Needed: 60 covers a year for the ends of a camera turret's tilt axis, two to each turret. Each closes a round opening of 64.3 mm in the yoke, and must keep rain and fingers off the motor or encoder behind it.

Measured outward from the ball's centre along the axis:
- The yoke's outer surface is a sphere of 90 mm radius below the axis and runs on upward, slightly drawn in. The cover continues it.
- A motor housing's flange, 60 mm across and 3 mm thick, lies on the cheek; its outer face is at 69 mm. From there the housing's round cup, 43.6 mm across, reaches out to 81.5 mm. Four M3 inserts sit in the cheek behind it, at 66 mm, on a 52 mm circle at 45°. The housing has no screws of its own.
- The motor's winding reaches 84.6 mm, out to 18.4 mm from the axis. Leads up to 2.4 mm thick come down from above, beside it.

The housing has no screws of its own, so the cap must clamp it as well as cover it. I join both jobs with four posts that stand on the flange. M3 × 16 screws go through post and flange into the cheek's inserts.

The cover itself is a domed disc, 64 mm across and 2 mm thick, cut from the yoke's own surface so that it lies flush. That leaves 0.15 mm all round in the opening. Its inside clears the winding and leaves room for the leads beside it.

The posts are 7.6 mm thick, so they stand 0.4 mm clear of the housing's cup and end 0.2 mm inside the flange's edge. Each screw's head is sunk to 78 mm, which leaves 9 mm of solid post under it. So the clamping force runs straight down to the flange, and the thin dome carries none of it.

A curved skin with posts inside suits powder printing in PA12, and the paint matches the yoke. The shape is the same for both ends when turned half round.

The model, in CadQuery:

```python
"""Yoke cap. The port cap; turned half round it is the other one."""

import math
import cadquery as cq

BALL_R = 90
BALL_HALF = 60
YOKE_GAP, YOKE_WALL, YOKE_CHEEK, YOKE_TOP, YOKE_TOP_R, CAP_D = 1, 2, 5, 100, 84, 64
TILT_X = BALL_HALF + YOKE_GAP + YOKE_CHEEK  # the tilt housings' flanges bear here
TILT_PCD = 52
TILT_FLANGE_T = 3
TILT_SCREW_X = 78


def sin(degrees):
    return math.sin(math.radians(degrees))


def cos(degrees):
    return math.cos(math.radians(degrees))


def ring_of(count, diameter, start=45):
    return [(diameter / 2 * cos(start + 360 * k / count), diameter / 2 * sin(start + 360 * k / count)) for k in range(count)]


def yoke_body(inset=0.0):
    return (
        cq.Workplane("YZ")
        .moveTo(0, YOKE_TOP - inset)
        .lineTo(0, inset - BALL_R)
        .threePointArc(((BALL_R - inset) * cos(45), (inset - BALL_R) * sin(45)), (BALL_R - inset, 0))
        .tangentArcPoint((YOKE_TOP_R - inset, YOKE_TOP - inset), relative=False)
        .close()
        .revolve(360, (0, 0, 0), (0, 1, 0))
    )


TILT_SCREWS = ring_of(4, TILT_PCD)

foot = TILT_X + TILT_FLANGE_T
bosses = (
    cq.Workplane("YZ", origin=(foot, 0, 0))
    .pushPoints(TILT_SCREWS)
    .circle(7.6 / 2)
    .extrude(30)
    .intersect(yoke_body(1))
)
cap = (
    cq.Workplane("YZ", origin=(foot, 0, 0))
    .circle(CAP_D / 2)
    .extrude(30)
    .intersect(yoke_body())
    .cut(yoke_body(YOKE_WALL))
    .union(bosses)
    .copyWorkplane(cq.Workplane("YZ", origin=(BALL_R, 0, 0)))
    .pushPoints(TILT_SCREWS)
    .cboreHole(2 * 1.7, 2 * 2.95, BALL_R - TILT_SCREW_X)
)

result = cap
```
